Three AA cells (up to 14.5 × 50.5 mm, 23 g each) lie across the back of a toy's head, one above another. Design their tray. Datum is on the middle cell's axis, midway between the contact seats: x sideways, y up, z to the rear.

The head is in two halves that close from the sides, and should trap the tray without screws. Its back wall lies from z 3.8 to 5.4 at the middle and, for draft, 0.4 mm further forward at x ±33. It has an opening 58.3 wide and 47.7 high (48.4 at the middle); slots 5 mm high extend it to x ±35.5. A door behind is held by two 2.3 mm screws at x ±33. They need a seat at z 6.3 and 5 mm of thread.

Contacts are 0.4 mm plates, 9 mm high, with 3 mm tangs to fold under the floor. Two are 24.7 wide, two 9.8. Springs add 4.2 mm.

A 20 mm motor stands below, with its axis at z −12.35 and the top of its can at y −25. An end boss 10 mm across rises to y −23, and two terminals to y −22.5. Toys get dropped. 200,000 a year.

The longest cell, a spring pressed to 4 mm and two plates need 50.5 + 4 + 0.8 = 55.3 mm between the contact seats. At a pitch of 14.9 mm three cells take 44.7 mm. The bay is 44.9 mm wide at the mouth; with 1.3 mm walls that makes 47.5 mm, which passes the opening.

The head's wall does the holding: lips above and below lie behind it, and an ear on each side lies in front, so the tray is caught once the halves close. Each ear carries a 4.6 mm boss through the slot to z 6.3, with a pilot right through its 7.3 mm length. The door's screws thus pull on the tray and not on the thin wall.

The floor curves round the outer cells. That saves plastic and, at the bottom, clears the motor's end boss by 2 mm, where a square corner would strike it. The can lies a little over 1 mm below the tray. Low ribs separate the cells.

ABS is moulded with a straight pull from the mouth. The contact pockets open that way too, so the plates drop in and their tangs pass through slots in the floor.

The model, in CadQuery:

```python
"""Cell tray."""

import math
import cadquery as cq

WALL, THIN, RIB = 1.6, 1.4, 1.2
DRAFT, LEAD_IN = 0.7, 0.3
PLAY = 0.2
PILOT_D = 1.8
BOSS_D = 4.6
CELL_D, CELL_L, CELL_PITCH = 14.3, 50.3, 14.9  # IEC LR6 (AA)
CONTACT_T = 0.4
CONTACT_W = 10
CONTACT_H = 9
TAG_W = 3
FOLD_Y = -CONTACT_H / 2 - THIN
CELL_SPRING_L = 4.2
BAY_L, BAY_W, BAY_FLOOR = CELL_L + CELL_SPRING_L + 2 * CONTACT_T, 3 * CELL_PITCH, -7.2
TRAY_AT = (0, 13.6, 131.8)  # the tray's datum from the toy's origin, with y to the rear; DOOR_Y and TRAY_BOSS_Y count from there too
DOOR_Y = 19
DOOR_SCREW_X = 33
TRAY_BOSS_Y = 19.9
TRAY_MOUTH, TRAY_EAR_Z, TRAY_EAR_W = DOOR_Y - TRAY_AT[1] + 0.1 + RIB, DOOR_Y - TRAY_AT[1] - WALL - 0.5, 9


def tan(degrees):
    return math.tan(math.radians(degrees))


def oblong(x0, x1, y0, y1):
    (x0, x1), (y0, y1) = sorted((x0, x1)), sorted((y0, y1))
    return [(x0, y0), (x1, y0), (x1, y1), (x0, y1)]


def peg(root, way, d, length, draft=DRAFT):
    """A boss, peg or core pin: d across at its tip, and wider by the draft toward its root."""
    return cq.Solid.makeCone(d / 2 + length * tan(draft), d / 2, length, cq.Vector(*root), cq.Vector(*way))


def pilot(mouth, way, depth):
    """The cored hole of a thread-forming screw."""
    return peg(mouth, way, PILOT_D - depth * tan(0.7), depth, 0.7)


def drawn(outline, z0, z1, draft=DRAFT):
    """A list of corners drawn from z0 up or down to z1, narrowing by the draft."""
    return cq.Workplane("XY", origin=(0, 0, z0)).polyline(outline).close().extrude(z1 - z0, taper=draft)


def spigot(root, d, length):
    """An upright peg, pin or journal with a lead-in at its tip."""
    return cq.Workplane("XY", origin=root).circle(d / 2).extrude(length).faces(">Z").chamfer(LEAD_IN)


def contact_places():
    """End of the bay, middle and width of each contact plate: two bridges, then the plus and the minus end."""
    return [(1, -CELL_PITCH / 2, CELL_PITCH + CONTACT_W), (-1, CELL_PITCH / 2, CELL_PITCH + CONTACT_W), (1, CELL_PITCH, CONTACT_W),
            (-1, -CELL_PITCH, CONTACT_W)]


def tray_trough():
    """The tray's floor and sides, which follow the outer cells."""
    half = BAY_W / 2 + THIN + 0.3
    trough = drawn(oblong(-40, 40, -half, half), TRAY_MOUTH + 1, BAY_FLOOR - THIN, 0.5)
    return trough.faces("<Z").edges("|X").fillet(CELL_D / 2 + THIN)


def make_tray():
    """Three AA cells side by side. Lips lie outside the head's back wall, and ears inside it."""
    mouth, ear_z, top, pocket = TRAY_MOUTH, TRAY_EAR_Z, TRAY_BOSS_Y - TRAY_AT[1], 1.1
    outline = cq.Sketch().rect(BAY_L + 2 * THIN, BAY_W + 2 * THIN).vertices().fillet(3.2).reset()

    bay = drawn(oblong(pocket - BAY_L / 2, BAY_L / 2 - pocket, -BAY_W / 2 - 0.1, BAY_W / 2 + 0.1), mouth + 1, BAY_FLOOR, 0.5)
    bay = bay.faces("<Z").edges("|X").fillet(CELL_D / 2 - 0.2)
    for s in (1, -1):
        bay = bay.cut(drawn(oblong(-BAY_L / 2, BAY_L / 2, s * CELL_PITCH / 2 - 0.6, s * CELL_PITCH / 2 + 0.6), BAY_FLOOR - 1, -3.2))

    tray = (
        cq.Workplane("XY", origin=(0, 0, mouth))
        .placeSketch(outline)
        .extrude(BAY_FLOOR - THIN - 1 - mouth, taper=0.5)
        .intersect(tray_trough())
        .union(drawn(oblong(-12, 12, -BAY_W / 2 - 2.9, BAY_W / 2 + 2.9), mouth - RIB, mouth, 0))
    )
    for s in (1, -1):
        x = s * DOOR_SCREW_X
        tray = (
            tray.union(drawn(oblong(s * BAY_L / 2, s * (DOOR_SCREW_X + 2.6), -TRAY_EAR_W / 2, TRAY_EAR_W / 2), ear_z, ear_z - THIN, 0))
            .union(spigot((x, 0, ear_z), BOSS_D, top - ear_z))
            .union(cq.Workplane(obj=peg((x, 0, ear_z - 0.5), (0, 0, -1), BOSS_D, 3.8)))
            .cut(cq.Workplane(obj=pilot((x, 0, top), (0, 0, -1), 8)))
        )
    tray = tray.cut(bay)
    for s, y, wide in contact_places():
        sink = CONTACT_H / 2 + mouth + 1
        grow = sink * tan(0.5)
        tray = (
            tray.cut(drawn(oblong(s * (BAY_L / 2 - 3), s * (BAY_L / 2 + grow), y - wide / 2 - grow, y + wide / 2 + grow),
                           mouth + 1, -CONTACT_H / 2, 0.5))
            .cut(drawn(oblong(s * (BAY_L / 2 - CONTACT_T - PLAY), s * BAY_L / 2, y - (TAG_W + PLAY) / 2, y + (TAG_W + PLAY) / 2),
                       0.1 - CONTACT_H / 2, BAY_FLOOR, 0))
            .cut(drawn(oblong(s * (BAY_L / 2 - CONTACT_T - 2 * PLAY), s * 40, y - TAG_W / 2 - 0.5, y + TAG_W / 2 + 0.5),
                       BAY_FLOOR - 3, FOLD_Y))
        )
    return tray


result = make_tray()
```
